This piece joins a 50 mm² flexible copper conductor, 9.5 to 10.5 mm across, to a flat copper busbar in a dry switchboard. Installers crimp it twice, over 17 mm of straight length, with hexagon dies closing to 11 mm across the flats. Then they bolt it down with an M10 bolt (10.5 mm hole) under a 20 mm washer, which mustn't overhang.

Take the bar's face and the bolt's axis as datums: nothing may go below the face, at most 3.5 mm may lie under the washer, and a wall stands 14 mm from the axis, away from the cable, which the piece must clear when turned 45° either way. It carries 190 A and must survive one 3,000 N pull along the cable, though it may bend. We need 500,000 a year.

A seamless tube of soft copper ETP, pressed flat at one end, gives a closed barrel to crimp and puts its whole 59 mm² section into the palm. The bore is 11 mm, to take the largest conductor. With a 1.5 mm wall, metal and strands total 109 mm², which fills the die's 105 mm² hexagon solid.

The two walls press down to a palm 2.9 mm thick and 21.1 mm wide. Its uncut folds keep the 20 mm washer, when centred, from overhanging. The palm is level with the barrel's bottom, which keeps the bar's face clear. A 16 mm nose arc holds the corners to 12.7 mm from the bolt's axis.

Beside the hole 28.9 mm² remain, so 3,000 N gives 104 MPa mean tension, about half of soft copper's strength; the palm will bend. The domed neck clears the washer, and its pocket stops the strands. The round barrel is 19 mm long, with a chamfered mouth.

The part in CadQuery (millimetres):

```python
"""Lug.

The nose is at y = 0 and the bolt's axis at y = 11; the barrel runs toward +y.
The bar's face lies on z = 0, with the lug above it.
"""

import math

import cadquery as cq

LENGTH = 63
TUBE_D = 14  # a crimp hexagon 11 across the flats closes it solid on the strands; dies for a 10 bore don't
WALL = 1.5
BORE_D = TUBE_D - 2 * WALL
AXIS_Z = TUBE_D / 2  # the barrel's bottom is level with the contact face
ENTRY = 0.8  # chamfer that leads the strands in
PALM_W = 21.1
PALM_T = 2.9  # two unbonded walls pressed hard together, drawn as one solid
PALM_L = 21  # as far as the sides are parallel
FOLD_R = PALM_T / 2  # each fold keeps the whole wall
NOSE_R = 16
HOLE_D = 10.5  # M10 bolt or stud, ISO 273 fine
HOLE_Y = 11
EDGE_R = 0.4  # sheared edges of nose and hole, rolled by the punch and by tumbling
CREASE_Y = 24  # the flat ends here on the centre line, clear of the washer
CREASE_R = 0.5  # edge of the flattening punch
ROOT_Y = 31.5  # the crease runs out into the folds
ROOT_W = 18.5
BARREL_Y = 44  # the tube is round from here on
NECK = [  # y, width, height, radius of the lower corners
    (CREASE_Y, 7, 2.8, FOLD_R),
    (28, 15.2, 6.4, FOLD_R),
    (ROOT_Y, ROOT_W, 9.2, FOLD_R),
    (35, 16.8, 11.5, 3.3),
    (38, 15, 13, 5.4),
    (41, 14.2, 13.8, 6.7),
]
POCKET = [  # the bore closes to a wedge that stops the conductor; the roof thins as it stretches
    (25.5, 5, 0.6, 0.3),
    (28.5, 12.2, 3.5, 0.3),
    (ROOT_Y, 15.5, 6, 0.3),
    (35, 13.8, 8.5, 1.8),
    (38, 12, 10, 3.9),
    (41, 11.2, 10.8, 5.2),
]


def arch(y, width, height, corner, floor=0):
    """Section of the partly flattened tube: a vault on a flat floor."""
    flat = width / 2 - corner
    spring = floor + corner
    mid = corner * math.sqrt(0.5)
    return (
        cq.Workplane("XZ", origin=(0, y, 0))
        .moveTo(width / 2, spring)
        .ellipseArc(width / 2, height - corner, 0, 180)
        .threePointArc((-flat - mid, spring - mid), (-flat, floor))
        .lineTo(flat, floor)
        .threePointArc((flat + mid, spring - mid), (width / 2, spring))
        .close()
        .val()
    )


def disc(y, d):
    """Round section, in four arcs that carry on the four edges of an arch."""

    def at(angle):
        a = math.radians(angle)
        return (d / 2 * math.cos(a), d / 2 * math.sin(a))

    outline = cq.Workplane("XZ", origin=(0, y, AXIS_Z)).moveTo(d / 2, 0)
    for start, end in [(0, 180), (180, 269), (269, 271), (271, 360)]:
        outline = outline.threePointArc(at((start + end) / 2), at(end))
    return outline.close().val()


def barrel(d):
    """Round length from the neck to the mouth."""
    return cq.Solid.extrudeLinear(disc(BARREL_Y, d), [], cq.Vector(0, LENGTH - BARREL_Y, 0))


def outside(start=0):
    """The pressed tube as it fills the jaws, from y = start to the mouth."""
    # Neck: its front is a dome that sinks into the palm along the curved crease
    neck = cq.Solid.makeLoft([*(arch(*row) for row in NECK), disc(BARREL_Y, TUBE_D)])
    body = cq.Workplane(obj=neck).cut(
        cq.Workplane("XY").box(PALM_W, 2 * ROOT_Y, 2 * FOLD_R)  # up to the root, the palm is its floor
    )

    # Palm, with a fold along each side that curves in to the root
    palm = (
        cq.Workplane("XZ", origin=(0, PALM_L, FOLD_R))
        .slot2D(PALM_W, PALM_T)
        .extrude(PALM_L - start)
    )
    folds = [
        cq.Workplane("XZ", origin=(0, PALM_L + share * (ROOT_Y - PALM_L), FOLD_R))
        .slot2D(PALM_W - share ** 2 * (PALM_W - ROOT_W), PALM_T)
        .val()
        for share in (0, 0.5, 1)
    ]
    body = body.union(palm).union(cq.Solid.makeLoft(folds))

    # The punch's edge rounds the crease until it fades into the folds
    fade = cq.Workplane("XY").box(2 * PALM_W, 2 * (ROOT_Y - CREASE_R), 4 * TUBE_D)
    rear = body.cut(fade)
    crease = cq.Vertex.makeVertex(0, CREASE_Y, PALM_T)
    front = (
        body.intersect(fade)
        .edges()
        .sort(lambda e: e.distance(crease))[0]
        .fillet(CREASE_R)
    )

    # Barrel
    return front.union(rear).union(barrel(TUBE_D))


def inside():
    """The bore and the pocket under the neck."""
    pocket = cq.Solid.makeLoft(
        [*(arch(*row, floor=WALL) for row in POCKET), disc(BARREL_Y, BORE_D)]
    )
    return cq.Workplane(obj=pocket).union(barrel(BORE_D))


# Pressed tube and entry chamfer
lug = (
    outside()
    .cut(inside())
    .faces(">Y")
    .edges(cq.selectors.RadiusNthSelector(0))
    .chamfer(ENTRY)
)

# Nose arc and bolt hole
nose = (
    cq.Workplane("XY")
    .rect(2 * NOSE_R, NOSE_R)
    .extrude(PALM_T)
    .cut(cq.Workplane("XY").center(0, NOSE_R).circle(NOSE_R).extrude(PALM_T))
)
hole = cq.Workplane("XY").center(0, HOLE_Y).circle(HOLE_D / 2).extrude(PALM_T)
lug = (
    lug.cut(nose)
    .cut(hole)
    .edges("%CIRCLE")
    .filter(lambda e: abs(e.Center().z - PALM_T) < 1e-4)
    .fillet(EDGE_R)
)

result = lug
```
